This is the side cover of a flat warehouse vehicle, 1150 long. x is from mid-length, height from the rail, y from the centreline; the outer face is at y = 485. Wheels of 112 turn at x = ±330 and ±444, 56 high, and reach out to y = 493. Two posts with M8 threads end at y = 483.5, at x = ±469, 142.5 high. The frame's underside, 18 high, has M5 threads at x = 0 and ±200, y = 424.7.

A sensor looks out at x = 18, 99.5 high, through 24 x 68. Charging contacts need 42 x 18 at x = 137, 53 high. Lights 15 x 109 fill both vertical corners, from 42 up. The deck's edge comes down to 159. A warm gearmotor sits behind a window in the frame, x = −188 to −45 and 45 to 135 high, so let air out there. It takes knocks, and comes off for service; 600 a year.

A cover this long with so many openings suits one laser-cut blank of 1.5 mm DC01, bent and powder coated; 600 a year wouldn't repay a press tool. The lower edge tucks in, 37° from level, and ends in a flat foot under the frame. The bends stiffen the long edge, and the foot takes three M5 screws from below. Two M8 screws at the posts hold the top, so five screws free it once the corner lights are unplugged.

Each pair of wheels shares one arch of 62 radius, 6 mm clear of the treads. The skirt therefore comes off outwards, past the wheels. Lips 8 mm deep stiffen the ends of the tuck; they are short and are bent first, before the tuck gets in the way. Both ends are notched for the corner lights.

The window for the charging contacts runs on down through the bend, at its full width of 42, and ends 7 mm beyond the corner on the tuck. At a height of only 18 it would end 2.5 mm above the bend, where this sheet needs about 4.6 mm, twice its thickness plus the bend radius; its lower edge would bulge in bending. On the tuck the edge lies about 5.5 mm clear of the bend.

The vent is 76 leaning slots, 3.5 wide, about 32 cm² in all: narrow enough to keep fingers out, and staggered so that the sheet between them stays stiff.

The part in build123d (millimetres):

```python
"""Skirt, drawn on the vehicle's -y side: its outer face is at y = -485. The other side takes the same part, turned half round."""

import math
from build123d import *

LENGTH = 1150
WIDTH = 970
SLOPE_Z = 159
TUCK_Z, TUCK_Y, TUCK_CORNER = 40, 454, 36  # the tucked-in lower edge, and its width beside the ends
SKIN, SKIN_RADIUS, RIM = 1.52, 1.6, 8
SKIN_BEND = SKIN + SKIN_RADIUS
SEAM = 0.3
VENT_AT, VENT_LEAN, VENT_COLUMNS, VENT_PITCH, VENT_SLOT = (-118, 99.5), 21, 17, (8.3, 18), (14.5, 3.5)
SIDE_SENSOR_AT, CONTACT_AT, SKIRT_SCREW_AT = (18, 99.5), (137, 53), (469, 142.5)
SENSOR_WINDOW = (24, 68)
CONTACT_WINDOW = (42, 18)
CONTACT_TUCK = 7  # the contacts' window runs on through the bend, and ends this far beyond the corner
SIDE_ARCH = 62
LENS_SIZE = (15, 8, 109)
LENS_Z = 42
SIDE_D = 112
SIDE_Z = SIDE_D / 2
INNER_X, OUTER_X = 330, 444
FRAME_Y = 431
SIDE_T = 12.7
INSIDE_Y = FRAME_Y - SIDE_T
SIDE_MIDDLE = FRAME_Y - SIDE_T / 2
SKIRT_NOTCH = (270, 18)  # the skirt's foot lies inside this length and under this height
SKIRT_FOOT_SCREWS_X = (-200, 0, 200)
CLEARANCE = {3: 3.4, 4: 4.5, 5: 5.5, 6: 6.6, 8: 9, 10: 11, 12: 13.5}
X, Y, Z = Vector(1, 0, 0), Vector(0, 1, 0), Vector(0, 0, 1)


def polar(radius, angle):
    return radius * math.cos(math.radians(angle)), radius * math.sin(math.radians(angle))


def bent_section(plane, apexes, thickness, radius):
    """A bent sheet seen along its bends; the apexes run clockwise round its outside."""
    outer = [Vector(*apex) for apex in apexes]
    normals = [(b - a).normalized().cross(Z) for a, b in zip(outer, outer[1:])]
    inner = [apex + (m + n) * thickness / (1 + m.dot(n)) for apex, m, n in zip(outer, normals[:1] + normals, normals + normals[-1:])]
    with BuildSketch(plane) as section:
        with BuildLine():
            FilletPolyline(*outer, radius=radius + thickness)
            FilletPolyline(*inner, radius=radius)
            Line(outer[0], inner[0])
            Line(outer[-1], inner[-1])
        make_face()
    return section.sketch


TUCK_FOOT = SKIRT_NOTCH[1] - SKIN
TUCK_ANGLE = math.degrees(math.atan2(TUCK_Z - TUCK_FOOT, WIDTH / 2 - TUCK_Y))
TUCK_PLANE = Plane((0, -WIDTH / 2, TUCK_Z), x_dir=X, z_dir=(0, *polar(1, -90 - TUCK_ANGLE)))  # its y runs up the tuck
SKIRT_PLANE = Plane.XZ.offset(WIDTH / 2)


def rim(start, end, mitres):
    """The lip at the +x end of a face of the skin, from one y to another, each end cut back at an angle."""
    slants = [math.tan(math.radians(mitre)) for mitre in mitres]
    seams = [SEAM if mitre else 0 for mitre in mitres]
    with BuildPart() as lip:
        section = bent_section(Plane.XZ.offset(-start), [(LENGTH / 2 - RIM, 0), (LENGTH / 2, 0), (LENGTH / 2, -RIM)], SKIN, SKIN_RADIUS)
        extrude(section, amount=end - start, dir=Y)
        with BuildSketch(Plane.YZ):
            depths = ((0, SKIN_BEND), (SKIN_BEND, SKIN_BEND), (RIM, RIM))
            Polygon(*[(start + seams[0] + back * slants[0], -down) for down, back in depths],
                    *[(end - seams[1] - back * slants[1], -down) for down, back in reversed(depths)], align=None)
        extrude(amount=LENGTH, mode=Mode.INTERSECT)
    return lip.part


def vent_slots():
    """Middle and length of each slot: leaning columns, every other one shifted by half a slot."""
    long, short = VENT_SLOT[0], VENT_SLOT[0] - VENT_PITCH[1] / 2
    rows = ([(n, long) for n in (-1.5, -0.5, 0.5, 1.5)], [(n, long) for n in (-1, 0, 1)] + [(n, short) for n in (-1.75, 1.75)])
    return [(Vector(*VENT_AT) + X * (column - VENT_COLUMNS // 2) * VENT_PITCH[0] + Vector(*polar(n * VENT_PITCH[1], 90 - VENT_LEAN)), length)
            for column in range(VENT_COLUMNS) for n, length in rows[column % 2]]


lens_x = LENGTH / 2 - LENS_SIZE[0] - SEAM
with BuildPart() as skirt:
    apexes = [(-INSIDE_Y - SEAM, TUCK_FOOT), (-TUCK_Y, TUCK_FOOT), (-WIDTH / 2, TUCK_Z), (-WIDTH / 2, SLOPE_Z - SKIN_RADIUS)]
    extrude(bent_section(Plane.YZ, apexes, SKIN, SKIN_RADIUS), amount=LENGTH / 2 - SKIN_BEND, dir=X)
    with BuildSketch(TUCK_PLANE):  # the tuck is narrower beside the ends, and notched for the corner light
        with Locations((OUTER_X, -TUCK_CORNER)):
            Rectangle(LENGTH, WIDTH, align=(Align.MIN, Align.MAX))
        with Locations((lens_x, 0)):
            Rectangle(LENGTH, 5, align=(Align.MIN, Align.CENTER))
    extrude(amount=TUCK_CORNER, both=True, mode=Mode.SUBTRACT)
    with Locations(TUCK_PLANE):
        add(rim(-TUCK_CORNER, 0, (0, 90 - TUCK_ANGLE)))
    with BuildSketch(SKIRT_PLANE):
        with Locations((lens_x, TUCK_Z)):
            Rectangle(LENGTH, LENS_Z + LENS_SIZE[2] + SEAM - TUCK_Z, align=Align.MIN)
        with Locations(SKIRT_SCREW_AT):
            Circle(CLEARANCE[8] / 2)
    extrude(amount=-SKIN_BEND, mode=Mode.SUBTRACT)
    with BuildSketch(SKIRT_PLANE):  # one arch over each pair of wheels
        with Locations(((INNER_X + OUTER_X) / 2, SIDE_Z)):
            SlotCenterToCenter(OUTER_X - INNER_X, 2 * SIDE_ARCH)
            Rectangle(OUTER_X - INNER_X + 2 * SIDE_ARCH, SIDE_Z, align=(Align.CENTER, Align.MAX))
    extrude(amount=-SIDE_D, mode=Mode.SUBTRACT)
    mirror(about=Plane.YZ)
    with BuildSketch(SKIRT_PLANE):
        for middle, length in vent_slots():
            with Locations(middle):
                SlotOverall(length, VENT_SLOT[1], rotation=90 - VENT_LEAN)
        for middle, size in ((SIDE_SENSOR_AT, SENSOR_WINDOW), (CONTACT_AT, CONTACT_WINDOW)):
            with Locations(middle):
                Rectangle(*size)
    extrude(amount=-SKIN, mode=Mode.SUBTRACT)
    with BuildSketch(TUCK_PLANE):  # an edge just above the bend would bulge
        with Locations((CONTACT_AT[0], 0)):
            Rectangle(CONTACT_WINDOW[0], 2 * CONTACT_TUCK)
    extrude(amount=TUCK_CORNER, both=True, mode=Mode.SUBTRACT)
    with Locations(*[(x, -SIDE_MIDDLE, TUCK_FOOT) for x in SKIRT_FOOT_SCREWS_X]):
        Hole(CLEARANCE[5] / 2, SKIN_BEND)

result = skirt.part
```
